Under each side of a battery box's lid, one bracket holds the upper ends of a 40 N gas spring and of the rope that stops the lid when open. It fixes to the lid through three 4.1 mm holes in a row, 70 mm apart. The rope's end belongs level with the middle hole and the spring's end 35 mm nearer the hinge, both 17.5 mm below the lid's underside. The spring moves in a plane 5.8 mm outboard of the row, and the box's end wall is 20 mm outboard of the row. A 100 N push on the open lid's edge puts about 160 N in each rope. Lids have a left and a right side, and 400 brackets are needed a year.

Spring and rope both act nearly parallel to the end wall, so an upright leg parallel to it takes them with little twist. I fold one angle from 2 mm 304 sheet: a top leg riveted to the lid and a leg that hangs down outboard of the spring.

The upright leg's inner face is 15 mm from the rivet row, which leaves 9.2 mm to the spring's plane for its pin. Its outer face is 3 mm from the end wall, room for the 2.2 mm head of an M4 button screw.

The angle is 160 mm long, so the outer rivets have 10 mm of sheet beyond their centres. The upright leg has three 4.5 mm holes, at the middle and 35 mm to each side. The rope uses the middle one. The spring uses whichever side hole is nearer the hinge, so the same bracket turned round fits the other side of the lid.

The part in FreeCAD (millimetres):

```python
"""Strut bracket, in its place under the shut lid, on the +x side.

x runs from the middle of the box, y from the middle rivet hole and away from the hinge, z up from the floor.
The rivet row is at x = 378 and the lid's underside at z = 183.5.
"""

import math

import FreeCAD as App
import Part
from FreeCAD import Vector

CLEARANCE = {2: 2.4, 3: 3.4, 4: 4.5, 6: 6.6, 8: 9, 10: 11, 12: 13.5}
BOX_W = 800
BOX_T = 2
LID_T = 1.5
LID_TOP = 185
RIVET_X, RIVET_YS, RIVET_HOLE = 378, (344, 414, 484), 4.1
STRUT_HEAD = (sum(RIVET_YS[:2]) / 2, 166)
STRUT_BRACKET_L = 160
ROPE_HEAD = (RIVET_YS[1], STRUT_HEAD[1])
STRUT_BRACKET_LINE = [(RIVET_X - 10, LID_TOP - LID_T - 1), (BOX_W / 2 - 6, LID_TOP - LID_T - 1), (BOX_W / 2 - 6, STRUT_HEAD[1] - 10)]


def folded(middle_line, thickness, y):
    """Section of bent sheet along its middle line; the inner radius of the bend is one thickness."""
    (x_end, z_mid), (x_mid, _), (_, z_end) = middle_line
    x_bend, z_bend = x_mid - 1.5 * thickness, z_mid - 1.5 * thickness

    def on_bend(radius, angle):
        a = math.radians(angle)
        return Vector(x_bend + radius * math.cos(a), y, z_bend + radius * math.sin(a))

    inner = [on_bend(thickness, a) for a in (0, 45, 90)]
    outer = [on_bend(2 * thickness, a) for a in (90, 45, 0)]
    top_end = [Vector(x_end, y, z_mid - thickness / 2), Vector(x_end, y, z_mid + thickness / 2)]
    low_end = [Vector(x_mid + thickness / 2, y, z_end), Vector(x_mid - thickness / 2, y, z_end)]
    edges = [
        Part.makePolygon([inner[2], *top_end, outer[0]]).Edges,
        [Part.Arc(*outer).toShape()],
        Part.makePolygon([outer[2], *low_end, inner[0]]).Edges,
        [Part.Arc(*inner).toShape()],
    ]
    return Part.Face(Part.Wire(sum(edges, [])))


END_TOP = LID_TOP - LID_T
STRUT_BRACKET_YS = (STRUT_HEAD[0] - ROPE_HEAD[0], 0, ROPE_HEAD[0] - STRUT_HEAD[0])  # the rope's screw, and the strut's pin for either hand

part = folded(STRUT_BRACKET_LINE, BOX_T, -STRUT_BRACKET_L / 2).extrude(Vector(0, STRUT_BRACKET_L, 0))
for y in RIVET_YS:
    part = part.cut(Part.makeCylinder(RIVET_HOLE / 2, BOX_T, Vector(RIVET_X, y - ROPE_HEAD[0], END_TOP - BOX_T)))
for y in STRUT_BRACKET_YS:
    start = Vector(STRUT_BRACKET_LINE[1][0] - BOX_T / 2, y, STRUT_HEAD[1])
    part = part.cut(Part.makeCylinder(CLEARANCE[4] / 2, BOX_T, start, Vector(1, 0, 0)))

result = part
Part.show(result)
```
